Beside the upper bay of a delivery robot, one part braces the frame and carries the right-hand door's drive. Heights are from the bay's deck; "ahead" is from the front upright's centre.

- Uprights: 20 mm square, 158 apart, against the part's outboard face, with M4 threads at heights 85 and 190.
- The deck above has its underside at 223. Both decks take an M3 screw 152 ahead and 8 outboard of that face.
- Door shaft: 12 mm, upright, 107 ahead and 21 outboard, in bushes of 14 outside. Cranks turn at heights 16 to 20 and 212 to 216.
- Gearmotor: 37 mm, shaft down, face at height 42. Its shaft, in a 12 mm boss, is 55 ahead and 21 outboard; the body's axis is 7 behind the shaft, and three M3 screws sit 60 degrees apart round the body's rear half, on a 31 mm circle. The motor must move to set a belt's pull, up to 100 N.
- A lock bolt rises into the upper crank 48 from the shaft. Two M5 sensors stand 14 from it.
- The open door's cranks need a stop.
- Cables climb alongside.
- The lock's release cord crosses the sheet 31 ahead at height 158, in a grommet for a 7 mm hole.
- A 4.2 mm screw for the side cover goes from the bay through the sheet and the front upright, at height 66.
- 2,000 a year.

Shaft, motor, lock and sensors must keep their places to each other, so one sheet holds them all, and the whole drive can be built and set on the bench. I use 2 mm 5052 aluminium, laser-cut and bent; it is light and bends without cracking.

Two shelves fold outboard. The lower one carries motor, sensors and one bush, the upper one the lock and the other bush. The bushes sit about 164 apart, which steadies the shaft against the belt. Their holes are made after bending, because folds would put them out of line.

The motor turns about one screw, and curved slots for its other two screws and its boss give 9 degrees each way to set the belt. Swung more than 3.5 degrees toward the door shaft, though, the motor's rim would ride up the inside of an unbroken fold, by 0.2 mm at 9 degrees. So a window 16 mm long, cut with the blank, goes through the fold there, and the motor lies flat over its whole swing. The fold keeps 84 of its 100 mm. Washers of 0.5 mm under the motor would clear the fold too, but the shelf, with its bush and sensors, would have to sit that much lower.

At the front, the sheet runs on in two narrow tabs. Their faces take the rubber buffers that stop the open cranks, and their folded feet are screwed to both decks, so the stop's load goes into the frame. Pairs of small slots hold cable ties.

The model, in FreeCAD:

```python
"""Upper right plate, where it stands in the robot: z counts from the ground, with the bay's deck at 666.
The front upright's centre is at y = -5, and the face that lies against it at x = -146."""

import math

import FreeCAD as App
import Part
from FreeCAD import Vector

SIDES = (1, -1)  # the robot faces -y, so its left is +x
BAR = 20
SHEET = 2
CLINCH = {3: (4.2, 6.3, 1.5), 4: (5.4, 7.9, 2)}  # self-clinching nuts M3 and M4: hole, body, height
PLATE_X = 146  # the side plates lie against the uprights here
UPRIGHT_YS = (-5, 153)
TIERS = ((370, 637), (666, 878))  # each bay's deck, and the underside of its upper crank
TOP_DECK_Z = 889
HEAD_Z = TOP_DECK_Z + SHEET
DECK_TOPS = (TIERS[0][0], TIERS[1][0], HEAD_Z)
PLATE_FEET = [(s * (PLATE_X + 8), -157) for s in SIDES]  # the side plates' front ends are screwed to the decks
PLATE_SCREW_HS = (85, 190)  # above the tier's deck
SHELL_SCREWS = [(UPRIGHT_YS[0], 520), (UPRIGHT_YS[0], 732)]  # reached from the bays
BACK_Y = UPRIGHT_YS[1] + BAR / 2
LINER_Y0 = -167
DOOR_BOARD, DOOR_BOARD_Y, DOOR_BOARD_Z = (100, 100), 74, 520
BOARD_EDGE = 5
TIE_SLOT, TIE_BAR = (3, 7), 4
PLATE_TIES = (
    {"trunk": (74, 421, True), "foot": (133, 440, True), "top": (133, 615, True), "pass": (74, 612, True), "turn": (38, 442, False), "door": (-62, 505, False)},
    {"foot": (105, 740, True), "top": (105, 850, True), "pass": (74, 722, True), "turn": (38, 748, False), "door": (-62, 801, False)},
)
SHAFT = (167, -112)
DOOR_SWING = 80
LINK_T = 4
CRANK_H = 16
MOTOR_H = 42
SHAFT_D = 12
MOTOR_SWING = 9  # the motor swings about its inner screw, 2 each way along the belt, to set its slip
MOTOR_Y = -60
MOTOR_OFF = 7
MOTOR_RING = 31
MOTOR_WAY_Y, MOTOR_WAY_L = -55, 16  # window in the lower fold, for the motor's rim when it swings toward the door shaft
SENSOR_R = 14
LOCK_R = 48
LOCK_ANGLE = 96
CORD_Y = -36
CORD_DROP = 54
STOP_TAB_YS = (-152, -131)
UP = Vector(0, 0, 1)
DOWN = Vector(0, 0, -1)
LEFT = Vector(1, 0, 0)
BACK = Vector(0, 1, 0)


def sin(a):
    return math.sin(math.radians(a))


def cos(a):
    return math.cos(math.radians(a))


def grid(dx, dy, x=0, y=0):
    return [(x + s * dx / 2, y + t * dy / 2) for t in SIDES for s in SIDES]


def polar(r, angle, centre=(0, 0)):
    return centre[0] + r * cos(angle), centre[1] + r * sin(angle)


def spot(axis, point, level):
    """The point at that level of the axis; its other two coordinates stand in the order x, y, z."""
    k = "xyz".index(axis)
    return Vector(*point[:k], level, *point[k:])


def holes(d, a, b, points, axis="z"):
    """Round cutters from level a to b, d across."""
    return [Part.makeCylinder(d / 2, abs(b - a), spot(axis, p, a), spot(axis, (0, 0), b - a)) for p in points]


def rounded(corners, radii):
    """A face with square corners, each rounded by its radius."""
    edges, ends = [], []
    for i, (p, r) in enumerate(zip(corners, radii)):
        a = (corners[i - 1] - p).normalize()
        b = (corners[(i + 1) % len(corners)] - p).normalize()
        ends.append((p + a * r, p + b * r))
        if r:
            middle = p + (a + b) * (r * (1 - math.sqrt(0.5)))
            edges.append(Part.Arc(p + a * r, middle, p + b * r).toShape())
    for i in range(len(ends)):
        edges.append(Part.LineSegment(ends[i - 1][1], ends[i][0]).toShape())
    return Part.Face(Part.Wire(Part.sortEdges(edges)[0]))


def rounded_rectangle(centre, u, v, r):
    """A face about the centre, with the sides u and v."""
    u, v = u * 0.5, v * 0.5
    return rounded([centre - u - v, centre + u - v, centre + u + v, centre - u + v], [r] * 4)


def flange(at, out, toward, width, length, t=SHEET, corner=3):
    """A bend of radius t from the sheet's edge (at: its middle, on the inner face), and a flat after it."""
    side = out.cross(toward)
    start = at - side * (width / 2)
    end = start + side * width
    section = Part.Face(Part.makePolygon([start, end, end - toward * t, start - toward * t, start]))
    bend = section.revolve(at + toward * t, side, 90)
    shift = (out + toward) * t
    start, end = start + shift, end + shift
    leg = rounded([start, start + toward * length, end + toward * length, end], [0, corner, corner, 0])
    return [bend, leg.extrude(out * t)]


def tie_bridge(y, z, along_y=True):
    """Two slots through the plate, with a bar between them for a cable tie."""
    across, along = (BACK, UP) if along_y else (UP, BACK)
    middle = Vector(PLATE_X - SHEET, y, z)
    return [rounded_rectangle(middle + across * (s * (TIE_BAR + TIE_SLOT[0]) / 2), across * TIE_SLOT[0], along * TIE_SLOT[1], 1).extrude(LEFT * SHEET)
            for s in SIDES]


def swing_slot(pivot, centre, d, z):
    """The face of a slot, d wide, for a screw at the centre that swings about the pivot."""
    dx, dy = centre[0] - pivot[0], centre[1] - pivot[1]
    r, angle = math.hypot(dx, dy), math.degrees(math.atan2(dy, dx))
    a, b = angle - MOTOR_SWING, angle + MOTOR_SWING

    def at(radius, turn, about=pivot):
        return Vector(*polar(radius, turn, about), z)

    far, near = r + d / 2, r - d / 2
    return Part.Face(Part.Wire([
        Part.Arc(at(far, a), at(far, angle), at(far, b)).toShape(),
        Part.Arc(at(far, b), at(d / 2, b + 90, polar(r, b, pivot)), at(near, b)).toShape(),
        Part.Arc(at(near, b), at(near, angle), at(near, a)).toShape(),
        Part.Arc(at(near, a), at(d / 2, a - 90, polar(r, a, pivot)), at(far, a)).toShape(),
    ]))


def board_holes(size, x=0, y=0):
    return grid(size[0] - 2 * BOARD_EDGE, size[1] - 2 * BOARD_EDGE, x, y)


TRIM_WAY_D = 7
PLATE_SCREW_ZS = [deck + h for deck, top in TIERS for h in PLATE_SCREW_HS]
MOTOR = (SHAFT[0], MOTOR_Y)
MOTOR_SCREWS = [polar(MOTOR_RING / 2, a, (0, MOTOR_OFF)) for a in (150, 30, 90)]  # the pivot first; all three lie clear of pulley and belt
SENSORS = [polar(SENSOR_R, 90 + a, SHAFT) for a in (0, DOOR_SWING)]
LOCK = polar(LOCK_R, LOCK_ANGLE, SHAFT)


def side_plate(tier):
    """Braces the uprights; its two shelves carry a door's shaft, motor, sensors and lock, and its two tabs stop the cranks and stand on the decks."""
    (deck, crank), ceiling = TIERS[tier], DECK_TOPS[tier + 1] - SHEET
    z0, z1, inner = deck + MOTOR_H + SHEET, crank - 1 - 2 * SHEET, PLATE_X - SHEET
    tip, root = STOP_TAB_YS
    low, high = ([(LINER_Y0, end), (tip, end), (tip, neck), (root, neck), (root, edge), (BACK_Y - 1, edge)]
                 for end, neck, edge in ((deck + 2 * SHEET, deck + CRANK_H + LINK_T + 1.5, z0), (ceiling - 2 * SHEET, crank - 1.5, z1)))
    blank = rounded([Vector(inner, y, z) for y, z in low + high[::-1]], [0, 0] + [1.5] * 8 + [0, 0])
    plate = blank.extrude(LEFT * SHEET)
    cuts = []
    for bridge in PLATE_TIES[tier].values():
        cuts += tie_bridge(*bridge)

    folds = flange(Vector(PLATE_X, SHAFT[1] + 34, z0), DOWN, LEFT, 100, 38)
    folds += flange(Vector(PLATE_X, SHAFT[1] + LOCK_R / 2 - 2, z1), UP, LEFT, LOCK_R + 26, 34)
    for (y, z), way, d in ((low[0], DOWN, 3.4), (high[0], UP, CLINCH[3][0])):
        folds += flange(Vector(PLATE_X, (y + tip) / 2, z), way, LEFT, tip - y, 12, corner=6)
        cuts += holes(d, z, z + way.z * 2 * SHEET, PLATE_FEET[:1])
    plate = plate.multiFuse(folds).removeSplitter()

    cuts += holes(SHAFT_D + 2, deck, crank, [SHAFT])
    cuts += holes(10, z1, crank, [LOCK])
    pivot, outer, rear = [(MOTOR[0] + x, MOTOR[1] + y) for x, y in MOTOR_SCREWS]
    cuts += holes(3.4, deck, z0, [pivot])
    # slots for the motor's swing, and the window for its rim
    level = z0 + SHEET / 2
    ways = [swing_slot(pivot, centre, d, level) for centre, d in ((MOTOR, 12.3), (outer, 3.4), (rear, 3.4))]
    ways.append(rounded_rectangle(Vector(PLATE_X, MOTOR_WAY_Y, level), LEFT * (3 * SHEET), BACK * MOTOR_WAY_L, 1))
    cuts += [way.extrude(DOWN * (3 * SHEET)) for way in ways]
    cuts += holes(5, deck, z0, SENSORS)
    cuts += holes(TRIM_WAY_D, inner, PLATE_X, [(CORD_Y, crank - CORD_DROP)], "x")
    cuts += holes(4.5, inner, PLATE_X, [p for p in SHELL_SCREWS + [(y, z) for y in UPRIGHT_YS for z in PLATE_SCREW_ZS] if z0 < p[1] < z1], "x")
    if tier == 0:
        cuts += holes(4.2, inner, PLATE_X, board_holes(DOOR_BOARD, DOOR_BOARD_Y, DOOR_BOARD_Z), "x")
    return plate.cut(cuts)


piece = side_plate(1)

result = piece.mirror(Vector(0, 0, 0), Vector(1, 0, 0))
Part.show(result)
```
